- Takes two hydraulic lines through the rear wall of a grinder's base: hoses from the oil tank end on its outside, hoses to the moving saddle on its inside.
- Datum: the centre of a window in the wall's outer face, 44 mm wide and 100 mm high. The wall is 22 mm thick, of cast iron.
- The lines lie 35 mm above the centre (pressure) and 35 mm below it (return). All four hose ends have G1/2 studs 14 mm long and hexagons of 27 mm.
- The pressure line works at 30 bar; its relief valve opens at 45 bar. The flow is 24 L/min.
- Free flat wall: 88 mm to one side of the centre, 62 mm to the other.
- Hoses get changed in service. Oil and coolant mist settle here.
- Yearly need: 200.

Two lines have to cross a wall and be fixed there, so that a pull on an outside hose doesn't reach the one inside. One block with two straight G1/2 threads does this without any cross drilling.

The thickness follows from the hose ends. Two studs of 14 mm meet in each thread, and 32 mm leaves 4 mm between them. The block is 84 x 140 mm, so it covers the window by 20 mm all round.

The lines lie 32 mm from the centre, not at the brief's 35 mm, because there the inside hose ends can foul the window. A hexagon of 27 mm measures 31.2 mm over its corners, so at 35 mm one that tightens with a corner toward the window's end reaches 35 + 15.6 = 50.6 mm from the centre, 0.6 mm too far, and the block doesn't seat. 32 mm leaves 2.4 mm at the window, and 8 mm of steel instead of 5 mm beside the counterbores. The hoses bend and take up the 3 mm, but it is a departure from the brief, and the lead engineer has to agree to it. To keep 35 mm, the window would have to grow toward the screws.

Two M8 screws hold it, 58 mm above and below the centre, where they find the full wall beyond the window. Their heads are sunk 10 mm, so a spanner on the hose ends swings over them. Between port and counterbore 8 mm of steel remain: 4.5 MPa x 21/(2 x 8) = 5.9 MPa at the relief pressure.

Pressure therefore doesn't decide the material. I take C45 because steel hose ends are screwed in and out of it. It is milled from flat bar and blackened.

CAD program (FreeCAD, mm):

```python
"""Port block."""

import FreeCAD as App
import Part
from FreeCAD import Vector

CLEARANCE = {3: 3.4, 4: 4.5, 5: 5.5, 6: 6.6, 8: 9, 10: 11, 12: 13.5, 16: 17.5, 20: 22}  # ISO 273 medium
COUNTERBORE = {3: 6.5, 4: 8, 5: 10, 6: 11, 8: 15, 10: 18, 12: 20, 20: 33}  # DIN 974


def both(size):
    return -size, size


PORT_BLOCK_SIZE = (84, 140, 32)
PORT_PITCH = 64  # keeps the inside hose ends clear of the window's ends
G12 = 20.96
SCREW_D = 8  # ISO4762
SCREW_GRIP = 22
SCREW_YS = both(58)

wide, high, thick = PORT_BLOCK_SIZE
block = Part.makeBox(wide, high, thick, Vector(-wide / 2, -high / 2, 0))
corners = [e for e in block.Edges if e.BoundBox.ZLength > thick / 2]
block = block.makeFillet(2, corners)

holes = [Part.makeCylinder(G12 / 2, thick, Vector(0, y, 0)) for y in both(PORT_PITCH / 2)]  # G1/2 ports
for y in SCREW_YS:
    holes.append(Part.makeCylinder(CLEARANCE[SCREW_D] / 2, thick, Vector(0, y, 0)))
    holes.append(Part.makeCylinder(COUNTERBORE[SCREW_D] / 2, thick - SCREW_GRIP, Vector(0, y, SCREW_GRIP)))

result = block.cut(holes).removeSplitter()
Part.show(result)
```
